Under a drone hangs a sheet-metal tray, 157 mm wide inside and 207 mm long, that carries an electronics box and loose payload up to 1 kg. Its bare floor, about two fifths of which is cut away in seven windows, needs a soft cover. Datum is the centre of a panel antenna under the floor, on the tray's middle line, with the tray's ends 90 mm ahead and 117 mm behind. The antenna's four M3 screws have their heads on the floor, on a 70 mm square, and its 8 mm connector comes up 25 mm to the right. The box stands on four feet, 10 mm wide and 5 mm high, 57 mm left and 3 mm right, each 54 mm ahead and 98 mm behind. One hundred trays a year.

The box's feet have to stand on metal, or its screws would pull against something soft. So the mat fills the space between them: foam sheet 5 mm thick, as high as the feet, supports the box's floor without lifting it. Beside the box the same sheet cushions loose payload. It spans floor windows of up to 46 x 48 mm and 24 x 76 mm there, so a heavy piece that would fit through one needs a stiff plate under it that bridges the window.

It is cut flat, 140 x 203 mm. That leaves 8.5 mm to each side wall, clear of the tray's bends, and 2 mm at each end.

Five holes are 12 mm: four give the feet 1 mm all round, and one lets a lead be screwed to the antenna's connector. Four holes of 8 mm clear the antenna's screw heads, which would otherwise make bumps. Adhesive holds the mat, so it stays put when the box is taken out.

The model, in build123d:

```python
"""Cradle mat. The origin lies on the tray's middle line, 85 mm behind the antenna's centre; +x is left, +y is to the rear, and the mat's underside is z = 0."""

from build123d import *

FLOOR_FROM = -175
FLOOR_TO = 32
MAT_W, MAT_T = 140, 5
ANTENNA_Y = -85
ANTENNA_SCREWS = 70
ANTENNA_JACK = (-25, 0)
BOX_X = 27
BOX_Y = -63
FEET = (60, 152)
FOOT_D = 10
SIDES = (1, -1)


def corners(size, x=0, y=0):
    return [(x + i * size[0] / 2, y + j * size[1] / 2) for i in SIDES for j in SIDES]


def round_holes(d, places):
    with Locations(*places):
        Circle(d / 2, mode=Mode.SUBTRACT)


ANTENNA_HOLES = corners((ANTENNA_SCREWS, ANTENNA_SCREWS), y=ANTENNA_Y)
FOOT_HOLES = corners(FEET, BOX_X, BOX_Y)

with BuildPart() as mat:
    with BuildSketch():
        with Locations((0, (FLOOR_FROM + FLOOR_TO) / 2)):
            RectangleRounded(MAT_W, FLOOR_TO - FLOOR_FROM - 4, 4)
        round_holes(FOOT_D + 2, FOOT_HOLES + [(ANTENNA_JACK[0], ANTENNA_Y)])
        round_holes(8, ANTENNA_HOLES)
    extrude(amount=MAT_T)

result = mat.part
```
